Design the roof of a carpet-washing deck that hangs on two lift rods; it keeps spray and litter in over two rollers of 86 × 400 mm. With x from the centre line, y forward and z from the floor, the rollers' axes lie at y = −143 and −237, z = 43, side plates stand with their inner faces at x = ±205.65 (ahead of y = −143 and below z = 63 the left one is cut away to let the roller out, and a plate at x = −212 shuts the gap) and M5 screws at y = −112, −190 and −305, z = 109.5, and the rods' M6 screws pass at x = ±58, y = −274, where a welded plate spreads their load of 170 N, or 900 N in a jam. A 25.4 mm air tube is welded in from above at (−147, −292); the duct beneath it hangs on 3.5 mm tapping screws 21 mm to each side and leaves rearward at z = 80, a 32 mm dust duct leaves at x = 45, z = 92 with M4 screws 25 mm to each side, and an 8 mm steam pipe rises at (−110, −112); motors overhead leave room up to z = 134, everything is wet, and 200 are needed a year.

The hood is a shallow box open below, so I fold it from one 2.28 mm sheet of 5052, which bends at a radius equal to its thickness and stands water well under powder coat.

The roof's top lies at z = 124, 10 mm under the motors. It runs from y = −350 to −95, which leaves 2.7 mm between the front roller and the front lip. That lip reaches down to 20 mm over the floor to hold the spray in; the rear lip ends at 40 mm.

Side flanges 24 mm high meet the side plates and carry three clinch nuts each, because 2.28 mm is too thin for a useful M5 thread. The dust duct's M4 screws get clinch nuts too. At their bends the front and rear lips stop 4.6 mm short of the side faces, so the bends do not run into each other at the corners. Lips of that width all the way down would leave a slot 4.6 mm wide and up to 104 mm high at each corner, which lets spray and litter out; at the front left it would be 10.9 mm wide below z = 63, where the side plate is cut away. So both lips widen to x = ±205 below z = 119, clear of the bends and 0.65 mm from the side plates, and below z = 62 the front lip reaches on to x = −211.5, 0.5 mm from the plate that shuts the gap. The notches left in the roof's corners, 4.6 mm square and 5 mm deep, are filled with neutral silicone sealant once the side plates are on.

Holes for pipes and ducts are laser-cut before folding, with up to 1.1 mm of play all round.

The part in FreeCAD (millimetres):

```python
"""Hood."""

import math

import FreeCAD as App
import Part
from FreeCAD import Vector

X, Y, Z = Vector(1, 0, 0), Vector(0, 1, 0), Vector(0, 0, 1)
SIDES = (1, -1)  # right, left
T2 = 2.28
T6 = 6.35
CLEAR = {3: 3.4, 4: 4.5, 5: 5.5, 6: 6.6, 8: 9}  # clearance holes, ISO 273 medium
CLINCH = {4: 5.4, 5: 6.4}  # holes for self-clinching nuts
DECK_X = 212
DECK_Y = (-350, -95)
DECK_TOP = 124
HOOD_LIP = 20
HOOD_REAR_LIP = 40
HOOD_FLANGE = 24
LIP_X, LIP_TOP = 205, 119  # below their bends the lips widen to the side plates; sealant fills the notches above
TOE_X, TOE_TOP = -211.5, 62  # the front lip's toe shuts the left plate's cut-away
DECK_IN = DECK_X - T6
HOOD_SCREW_Y = (-112, -190, -305)
HOOD_SCREW_Z = 109.5
INLET_X = -110
PIPE_END = (-112, 144)
PIPE_HOLE = 8.1
STUB_AT = (-147, -292)
STUB_D = 25.4
DUST_PORT = (45, 92)
AIR_Z = 80
AIR_SCREW_X = 21
ROD_X = 58
ROD_Y = -274
DUCT_D = 32


def holes(places, way, d, depth):
    """Cutters for round holes that start at each of the places."""
    return [Part.makeCylinder(d / 2, depth, Vector(*at), way) for at in places]


def outline(corners):
    """A face through square corners (point, radius)."""
    edges, ends = [], []
    for i, (p, r) in enumerate(corners):
        a = (corners[i - 1][0] - p).normalize()
        b = (corners[(i + 1) % len(corners)][0] - p).normalize()
        start, end = p + a * r, p + b * r
        ends.append((start, end))
    for i, (p, r) in enumerate(corners):
        start, end = ends[i]
        if r:
            middle = p + (start + end - p * 2) * (1 - math.sqrt(0.5))
            edges.append(Part.Arc(start, middle, end).toShape())
        edges.append(Part.LineSegment(end, ends[(i + 1) % len(ends)][0]).toShape())
    return Part.Face(Part.Wire(edges))


def strip(a, b, c, d, t):
    """The section of sheet bent to a channel: t thick inside the corners, with inner radius t."""
    across = (c - b).normalize() * t
    down = (a - b).normalize() * t
    return outline([
        (a, 0), (b, 2 * t), (c, 2 * t), (d, 0),
        (d - across, 0), (c - across + down, t), (b + across + down, t), (a + across, 0),
    ])


DUST_SCREWS = [(DUST_PORT[0] + s * 25, DECK_Y[0], DUST_PORT[1]) for s in SIDES]
AIR_SCREWS = [(STUB_AT[0] + s * AIR_SCREW_X, STUB_AT[1], DECK_TOP) for s in SIDES]

(rear, front), top = DECK_Y, DECK_TOP

x = 2 * T2 - DECK_IN
deck = strip(
    Vector(x, front, HOOD_LIP), Vector(x, front, top), Vector(x, rear, top), Vector(x, rear, HOOD_REAR_LIP), T2
).extrude(X * (2 * DECK_IN - 4 * T2))

y = front - 2 * T2
flanges = strip(
    Vector(DECK_IN, y, top - HOOD_FLANGE), Vector(DECK_IN, y, top),
    Vector(-DECK_IN, y, top), Vector(-DECK_IN, y, top - HOOD_FLANGE), T2
).extrude(Y * -(front - rear - 4 * T2))

front_lip = Part.Face(Part.makePolygon([Vector(x, front, z) for x, z in (
    (LIP_X, HOOD_LIP), (LIP_X, LIP_TOP), (-LIP_X, LIP_TOP), (-LIP_X, TOE_TOP),
    (TOE_X, TOE_TOP), (TOE_X, HOOD_LIP), (LIP_X, HOOD_LIP),
)])).extrude(Y * -T2)
rear_lip = Part.makeBox(2 * LIP_X, T2, LIP_TOP - HOOD_REAR_LIP, Vector(-LIP_X, rear, HOOD_REAR_LIP))

hood = deck.multiFuse([flanges, front_lip, rear_lip]).removeSplitter()

cutters = []
for places, d in (
    ([(s * ROD_X, ROD_Y) for s in SIDES], CLEAR[6]),
    ([STUB_AT], STUB_D + 0.2),
    ([(INLET_X, PIPE_END[0])], PIPE_HOLE + 2),
):
    cutters += holes([(*at, top) for at in places], Z * -1, d, T2)
for s in SIDES:
    cutters += holes([(s * DECK_IN, y, HOOD_SCREW_Z) for y in HOOD_SCREW_Y], X * -s, CLINCH[5], T2)
cutters += holes([(DUST_PORT[0], rear, DUST_PORT[1])], Y, DUCT_D + 0.5, T2)
cutters += holes(DUST_SCREWS, Y, CLINCH[4], T2)
cutters += holes([(STUB_AT[0], rear, AIR_Z)], Y, STUB_D + 1, T2)
cutters += holes(AIR_SCREWS, Z * -1, 3.9, T2)

result = hood.cut(cutters).removeSplitter()
Part.show(result)
```
